This housing carries a glass lifter's battery on the side of its frame, and turns with it to any position. Origin: on the frame's face, midway between two M6 weld studs 166 mm apart. X runs along the frame, Y outward, Z away from the glass.

- Battery: 151 × 98 × 95 mm, 3.6 kg, loaded from the front. Its strap has M4 nuts 172.8 mm apart.
- A separate cover forms the front and outer side. Its M4 screws sit at X ±47.5, Z -46 mm on the outer side, and at Y 83, Z 45 mm on both ends.
- An M16 cable gland at each end, and one M4 screw for a fuse holder.
- Room: 195 mm along X between the arms; Z from -58 to 69 mm, between pads and guard.
- Studs carry a 7.5 mm collar.
- 200 a year.

At this volume a folded box needs no tooling of its own. I laser-cut it from one piece of 1.52 mm DC01 sheet, fold it and powder coat it. Back, both ends and the wall on the frame form a tray. Front and outer side stay open, so the battery and its wiring go in freely.

The tray is 190 mm long, 115 mm high and 112 mm deep. Inside it has 187 mm of length, enough for the battery and the strap's feet at either end. Its depth leaves about 14 mm over the battery for terminals and wires.

Each end wall has a foot, 40 mm wide, folded inward onto the frame. An 8.5 mm hole lets it sit flat over the stud's collar, and a clamp plate and nut hold it. Relief slots beside each foot keep the bend from tearing the wall.

An 18 mm lip on the outer side takes clinch nuts for two cover screws. The ends have plain 4.5 mm screw holes for the other two. The glands pass through 16.3 mm holes near the front.

The model, in build123d:

```python
"""Battery box. Z = 0 is the outside of its back, so the brief's origin, between the studs, lies at Z = 56.2 mm. The ring is the frame that it sits on."""

import math
from typing import NamedTuple
from build123d import *

TUBE = 47.625
SHEET, SHEET_GAP, LIP, LIP_SCREW = 1.52, 0.4, 18, 10.5
BEND = 2 * SHEET  # outside radius
CLINCH_HOLE, SCREW_HOLE, GLAND_HOLE = 5.4, 4.5, 16.3  # for M4 clinch nuts, M4 screws and M16 glands
FOOT_WIDTH, FOOT_LENGTH, STUD_INSET, STUD_HOLE = 40, 21, 12, 8.5  # each end wall's foot, which a weld stud holds on the ring
TAB_Y = 83


class Case(NamedTuple):
    turn: float  # the box's place round the frame's centre, in degrees from straight up
    width: float
    height: float
    front: float
    back: float
    rise: float = 0  # height of the slanted strip along the outer front edge
    slant: float = 0

    @property
    def depth(self):
        return self.back - self.front

    @property
    def ring(self):
        return self.back - TUBE / 2

    @property
    def drop(self):
        return self.rise * math.tan(math.radians(self.slant))


BATTERY_BOX = Case(-90, 190, 115, -32, 80)
CHARGER_BOX = BATTERY_BOX._replace(turn=90)
PUMP_BOX = Case(0, 234, 157, -30, 62, 19, 45)
CONTROL_BOX = Case(180, 234, 139, -10, 80, 34, 30)
BATTERY_Y = 56.5
STRAP_SCREW = 86.4
FUSE_HOLDER_AT = (91, 66)
X, Y, Z = Vector(1, 0, 0), Vector(0, 1, 0), Vector(0, 0, 1)
UP = (Align.CENTER, Align.CENTER, Align.MIN)
CUT = Mode.SUBTRACT


def on(origin, z_dir, x_dir=None):
    return Location(Plane(origin=origin, x_dir=x_dir, z_dir=z_dir))


def rod(d, z0, z1, mode=Mode.ADD):
    with Locations((0, 0, z0)):
        Cylinder(d / 2, z1 - z0, align=UP, mode=mode)


def fold(sheet, start, end, angle=90, t=SHEET, r=SHEET):
    """Bends the edge start..end of a sheet that lies to its left. Gives the plane of the next wall, whose y runs away from the bend."""
    a, b, n = sheet.from_local_coords(start), sheet.from_local_coords(end), sheet.z_dir
    along = (b - a).normalized()
    axis = Axis(a + n * (t + r), -along) if angle > 0 else Axis(a - n * r, along)
    revolve(Face(Wire.make_polygon([a, b, b + n * t, a + n * t])), axis, abs(angle))
    middle, x_dir, z_dir = (Vector(v).rotate(Axis((0, 0, 0), axis.direction), abs(angle)) for v in ((a + b) / 2 - axis.position, -along, n))
    return Plane(axis.position + middle, x_dir, z_dir)


def wall(plane, width, length, corner=0, t=SHEET):
    with BuildSketch(plane) as outline:
        Rectangle(width, length, align=(Align.CENTER, Align.MIN))
        if corner:
            fillet(outline.vertices().group_by(Axis.Y)[-1], corner)
    extrude(outline.sketch, t, dir=plane.z_dir)


def pierce(places, d):
    """Round holes through the walls that lie just under these places."""
    with Locations(*places):
        rod(d, -2 * SHEET - SHEET_GAP - 0.1, SHEET + 0.1, CUT)


def at_end(case, side, y, z):
    return on((side * case.width / 2, y, z), side * X, Z)


def at_back(x, y):
    return Pos(x, y, SHEET)


def at_front(case, x, y):
    return Pos(x, y, case.depth)


def stud_places(case):
    return [on((side * (case.width / 2 - STUD_INSET), 0, case.ring), Y, X) for side in (-1, 1)]


def cover_screws(case):
    """Where each screw's head bears, and the depth under it at which its clinch nut sits."""
    rear = [on((x, case.height, LIP_SCREW), Y, X) for x in (-case.width / 4, case.width / 4)]
    front = [at_front(case, x, LIP_SCREW) for x in {PUMP_BOX: [0], CONTROL_BOX: [-89, 89]}.get(case, [])]
    ends = [at_end(case, side, TAB_Y, case.depth - LIP_SCREW) for side in (1, -1) if not front]
    return [(place, 2 * SHEET) for place in rear + front] + [(place, 2 * SHEET + SHEET_GAP) for place in ends]


GLANDS = {
    BATTERY_BOX: [at_end(BATTERY_BOX, side, 19, 92) for side in (1, -1)],
    CHARGER_BOX: [at_end(CHARGER_BOX, -1, 19, 92)],
    PUMP_BOX: [at_end(PUMP_BOX, side, 35, 70) for side in (1, -1)],
    CONTROL_BOX: [at_end(CONTROL_BOX, 1, 23, 74)],
}
STRAP_SCREWS = [at_back(x, BATTERY_Y) for x in (-STRAP_SCREW, STRAP_SCREW)]
FUSE_PLACE = at_end(BATTERY_BOX, 1, *FUSE_HOLDER_AT)


def tray(case):
    """Back, two end walls with their feet, the wall that lies on the ring, and the lips that take the cover's screws."""
    half, inside = case.width / 2 - BEND, case.width - 2 * (SHEET + SHEET_GAP)
    near, far = BEND, case.height - SHEET - BEND
    with BuildPart() as box:
        with Locations((0, near)):
            Box(2 * half, far - near, SHEET, align=(Align.CENTER, Align.MIN, Align.MIN))
        end_wall = fold(Plane.XY, (half, near), (half, far))
        with BuildSketch(Plane.YZ.offset(case.width / 2 - SHEET)) as end:
            corner = [(case.height, case.depth - case.drop), (case.height - case.rise, case.depth)][: 1 + bool(case.rise)]
            Polygon((0, BEND), (case.height, BEND), *corner, (0, case.depth), align=None)
            fillet([end.vertices().sort_by_distance((*point, 0))[0] for point in corner], BEND)
            with Locations((0, case.ring)):  # room for the foot's bend, with a relief at each side
                Rectangle(2 * BEND, FOOT_WIDTH, mode=CUT)
                with GridLocations(1, FOOT_WIDTH + SHEET, 1, 2):
                    SlotOverall(2 * (BEND + SHEET), SHEET, mode=CUT)
        extrude(amount=SHEET)
        foot_edge = [((far - near) / 2, case.ring - BEND + side * FOOT_WIDTH / 2) for side in (-1, 1)]
        wall(fold(end_wall, *foot_edge), FOOT_WIDTH, FOOT_LENGTH - BEND, 2)
        mirror(about=Plane.YZ)
        wall(fold(Plane.XY, (half, far), (-half, far)), 2 * half, LIP - BEND, 2)
        ring_wall = fold(Plane.XY, (-half, near), (half, near))
        length = case.depth - SHEET - BEND - BEND * bool(case.rise)
        with BuildSketch(ring_wall):
            Rectangle(inside, length, align=(Align.CENTER, Align.MIN))
            with Locations((0, case.ring - BEND)), GridLocations(case.width, 1, 2, 1):
                RectangleRounded(2 * (FOOT_LENGTH + 0.5), FOOT_WIDTH + 1, 1, mode=CUT)
        extrude(amount=SHEET, dir=ring_wall.z_dir)
        if case.rise:
            wall(fold(ring_wall, (inside / 2, length), (-inside / 2, length)), inside, LIP - BEND, 2)
        pierce(stud_places(case), STUD_HOLE)
        pierce(GLANDS[case], GLAND_HOLE)
        for place, depth in cover_screws(case):
            pierce([place], SCREW_HOLE if depth > 2 * SHEET else CLINCH_HOLE)
    return box.part


with BuildPart() as box:
    add(tray(BATTERY_BOX))
    pierce([*STRAP_SCREWS, FUSE_PLACE], SCREW_HOLE)

result = box.part
```
